- Carries a gripper under a robot arm and turns it by 90°.
- Heights from the shaft's lower end:
  - gripper: bore 10 mm, 0 to 19 mm, fixed by a screw with a 3.5 mm point at 7 mm
  - lower bearing: 10 × 19 × 5, 26 to 31 mm
  - rack: module 1, 20°, middle at 46 mm, pitch line 8 mm from the shaft's axis
  - upper bearing: 10 × 22 × 6, 67 to 73 mm; a plate above holds its outer ring
- The shaft is fitted from above through a 19 mm bore.
- Torque 0.7 N m.
- If the jaws catch, 190 N acts sideways, 159 mm below the lower end.
- The plate must not squeeze the bearings.
- 400 a year.

The jammed jaws decide the steel. At the lower bearing, 190 N × 187 mm is 36 N m, and a 10 mm shaft then sees about 360 MPa. The bearing fixes the diameter, so the strength must come from the material: 42CrMo4, bought quenched and tempered and machined as it is.

The pinion is cut into the shaft itself, since a separate one on 10 mm would leave little wall under its teeth. Sixteen teeth of module 1 give the 8 mm pitch radius, and the 18 mm tip circle passes the 19 mm bore. The shoulders beside it are 12.5 mm, below the 13.5 mm root, so the hob runs out freely.

The upper shoulder ends at 66.8 mm, 0.2 mm short of its bearing. That play keeps the plate from clamping the shaft through the balls. A hole 3.6 mm wide and 2 mm deep takes the screw's point, so the gripper can neither turn nor drop.

The model, in CadQuery:

```python
"""Wrist shaft."""

import math
import cadquery as cq

PROFILE_BOTTOM = -136
PLATE_T = 10
PLATE_BOTTOM = PROFILE_BOTTOM - PLATE_T
MODULE = 1
PINION_TEETH = 16
PINION_W = 12
BACKLASH = 0.1
PITCH_RADIUS = MODULE * PINION_TEETH / 2
RACK_Z = -173
SMALL_BORE = 10
SMALL_W = 5
LOW_BEARING_Z = -193
TOP_BEARING_W = 6
WRIST_END_PLAY = 0.2  # under the top bearing, so that the arm plate cannot clamp the shaft through the balls
WRIST_SHAFT_END, WRIST_SHAFT_EDGE = -219, 0.3
DOG_D = 3.5
DOG_Z = 7
DOG_DEPTH = 2
WRIST_SHAFT_STEPS = [(d, z - WRIST_SHAFT_END) for d, z in (
    (SMALL_BORE - 0.02, LOW_BEARING_Z - 2), (SMALL_BORE, LOW_BEARING_Z + SMALL_W), (12.5, RACK_Z - PINION_W / 2), (2 * (PITCH_RADIUS + MODULE), RACK_Z + PINION_W / 2),
    (12.5, PLATE_BOTTOM - TOP_BEARING_W - WRIST_END_PLAY), (SMALL_BORE, PLATE_BOTTOM - 0.3))]


def contour(steps, edge):
    """The (radius, z) outline of a stepped shaft from z = 0; steps are (diameter, z of its end), and every outer corner is chamfered."""
    points, start = [], 0
    for k, (d, end) in enumerate(steps):
        r = d / 2
        before, after = (steps[j][0] / 2 if 0 <= j < len(steps) else 0 for j in (k - 1, k + 1))
        points += [(r - edge, start), (r, start + edge)] if r - before > edge > 0 else [(r, start)]
        points += [(r, end - edge), (r - edge, end)] if r - after > edge > 0 else [(r, end)]
        start = end
    return points


def stepped(steps, edge):
    """A stepped shaft along z."""
    points = [(0, 0), *contour(steps, edge), (0, steps[-1][1])]
    return cq.Workplane("XZ").polyline(points).close().revolve(360, (0, 0, 0), (0, 1, 0))


def tooth_gap():
    """The gap between two involute teeth of the pinion, about +x."""
    base, involute = PITCH_RADIUS * math.cos(math.radians(20)), lambda angle: math.tan(angle) - angle
    half = lambda r: (math.pi * MODULE / 2 + BACKLASH) / (2 * PITCH_RADIUS) - involute(math.radians(20)) + involute(math.acos(min(base / r, 1)))
    polar = lambda r, side: (r * math.cos(half(r)), side * r * math.sin(half(r)))
    radii, root = [base + (PITCH_RADIUS + 1.2 * MODULE - base) * k / 4 for k in range(5)], PITCH_RADIUS - 1.25 * MODULE
    return (
        cq.Workplane("XY", origin=(0, 0, RACK_Z - WRIST_SHAFT_END))
        .moveTo(*polar(base, -1))
        .spline([polar(r, -1) for r in radii[1:]], includeCurrent=True)
        .lineTo(*polar(radii[-1], 1))
        .spline([polar(r, 1) for r in radii[-2::-1]], includeCurrent=True)
        .lineTo(*polar(root, 1))
        .lineTo(*polar(root, -1))
        .close()
        .extrude(PINION_W / 2, both=True)
    )


def make_wrist_shaft():
    shaft = stepped(WRIST_SHAFT_STEPS, WRIST_SHAFT_EDGE)
    gap = tooth_gap()
    for k in range(PINION_TEETH):
        shaft = shaft.cut(gap.rotate((0, 0, 0), (0, 0, 1), (k + 0.5) * 360 / PINION_TEETH))
    dog = (
        cq.Workplane("XZ", origin=(0, DOG_DEPTH - SMALL_BORE / 2, DOG_Z))
        .circle((DOG_D + 0.1) / 2)
        .extrude(DOG_DEPTH + 1)
    )
    return shaft.cut(dog)


result = make_wrist_shaft()
```
